A small brushed motor drives a toy car's gearbox through this pinion, which turns at 5,300 rpm in grease. The shaft is 2 mm across. Measured from its free end, a straight knurl of 2.1 mm runs from 4 to 6 mm, and the motor's nose begins at 7 mm. The pinion meshes with a 24-tooth crown gear whose axis crosses the shaft's at a right angle: module 0.5, 20 degrees, pitch radius 6 mm. The crown's teeth lie between 1.15 and 2.15 mm from the shaft's free end, with their tips 1.65 mm and roots 2.8 mm from the shaft's axis. The crown must turn at a third of the motor's speed. A stalled motor gives up to 2.5 N mm, which must not slip on the shaft. Yearly need: 100,000.

A third of the speed from 24 teeth means 8 teeth here. So few would be badly undercut, so the profile is shifted out by 0.45 module. The tips reach a radius of 2.68 mm, 0.12 mm short of the crown's roots.

Only 0.5 mm of material is left between the tooth roots and the shaft. A press fit there would put that thin ring in lasting tension, so the bore under the teeth is eased to 2.04 mm. The grip comes from a plain hub behind them, 4.6 mm across and 3 mm long, with a 1.98 mm bore over the knurl and 1.3 mm of wall. The hub ends 0.5 mm short of the motor's nose.

Teeth are 3.5 mm long, so they cover the crown's 1 mm face with room at both ends. Their free ends are chamfered to slide into mesh. Moulded acetal runs quietly against its mate.

CAD program (FreeCAD, mm):

```python
"""Motor pinion."""

import math
import FreeCAD as App
import Part
from FreeCAD import Vector

LEAD_IN = 0.3
MODULE, PRESSURE, BACKLASH = 0.5, math.radians(20), 0.1
MOTOR_TEETH, CROWN_TEETH, MOTOR_SHIFT = 8, 24, 0.45
FAST_PINION = 9
FAST_WHEEL = 36
SLOW_PINION = 15
SLOW_WHEEL = 30
ADDENDUM = {MOTOR_TEETH: 0.9, CROWN_TEETH: 1.15, FAST_PINION: 0.9, FAST_WHEEL: 1.2, SLOW_PINION: 1.1, SLOW_WHEEL: 1.2}
TIP_ROOM = 0.25
PINION_L = 3.5
PINION_HUB_D = 4.6
PINION_HUB_L = 3
PINION_TIGHT, PINION_EASED = 0.02, 0.04  # only the hub grips the shaft; the thin ring under the teeth is free of it
MOTOR_SHAFT_D = 2


def polar(r, angle, z):
    return Vector(r * math.cos(angle), r * math.sin(angle), z)


def lead_in(d):
    """The chamfer at the mouth of a bore that opens toward +z at z = 0."""
    return Part.makeCone(d / 2 - 0.1, d / 2 + LEAD_IN, LEAD_IN + 0.1, Vector(0, 0, -LEAD_IN - 0.1))


def involute(angle):
    return math.tan(angle) - angle


def half_tooth(teeth, shift, r):
    """Half the angle that a tooth takes at the radius r, less its share of the backlash."""
    pitch = MODULE * teeth / 2
    base = pitch * math.cos(PRESSURE)
    thick = MODULE * (math.pi / 2 + 2 * shift * math.tan(PRESSURE)) - BACKLASH / 2
    return thick / (2 * pitch) + involute(PRESSURE) - involute(math.acos(min(base / r, 1)))


def tip_radius(teeth, shift):
    return MODULE * (teeth / 2 + shift + ADDENDUM[teeth])


def gear_outline(teeth, shift, mate, z):
    """Involute teeth at the height z, one of them on +x, deep enough for a mate with that many teeth."""
    pitch = MODULE * teeth / 2
    root, tip = pitch + MODULE * (shift - ADDENDUM[mate] - TIP_ROOM), tip_radius(teeth, shift)
    start = max(pitch * math.cos(PRESSURE), root)
    flank = [(r, half_tooth(teeth, shift, r)) for r in (start, (start + tip) / 2, tip)]
    step = 2 * math.pi / teeth
    edges = []
    for k in range(teeth):
        mid = k * step
        rise = [polar(r, mid - a, z) for r, a in flank]
        fall = [polar(r, mid + a, z) for r, a in reversed(flank)]
        foot = polar(root, mid + flank[0][1], z)
        if start > root:
            edges.append(Part.LineSegment(polar(root, mid - flank[0][1], z), rise[0]).toShape())
        edges.append(Part.Arc(*rise).toShape())
        edges.append(Part.Arc(rise[-1], polar(tip, mid, z), fall[0]).toShape())
        edges.append(Part.Arc(*fall).toShape())
        if start > root:
            edges.append(Part.LineSegment(fall[-1], foot).toShape())
        edges.append(Part.Arc(foot, polar(root, (k + 0.5) * step, z), polar(root, (k + 1) * step - flank[0][1], z)).toShape())
    return Part.Face(Part.Wire(edges))


def pinion_teeth(teeth, shift, mate, back, end):
    """Teeth from the height back to the height end, where they are chamfered to slide into mesh."""
    length, tip = abs(end - back), tip_radius(teeth, shift)
    along = Vector(0, 0, end - back)
    blank = gear_outline(teeth, shift, mate, back).extrude(along)
    return blank.common(Part.makeCone(tip - LEAD_IN + length, tip - LEAD_IN, length, Vector(0, 0, back), along))


bore = MOTOR_SHAFT_D - PINION_TIGHT
pinion = pinion_teeth(MOTOR_TEETH, MOTOR_SHIFT, CROWN_TEETH, PINION_L, 0)
hub = Part.makeCylinder(PINION_HUB_D / 2, PINION_HUB_L, Vector(0, 0, PINION_L))
pinion = pinion.fuse(hub).removeSplitter()
pinion = pinion.cut(Part.makeCylinder(bore / 2, PINION_L + PINION_HUB_L + 2, Vector(0, 0, -1)))
pinion = pinion.cut(Part.makeCylinder((MOTOR_SHAFT_D + PINION_EASED) / 2, PINION_L))
pinion = pinion.cut(lead_in(bore).translated(Vector(0, 0, PINION_L + PINION_HUB_L)))

result = pinion
Part.show(result)
```
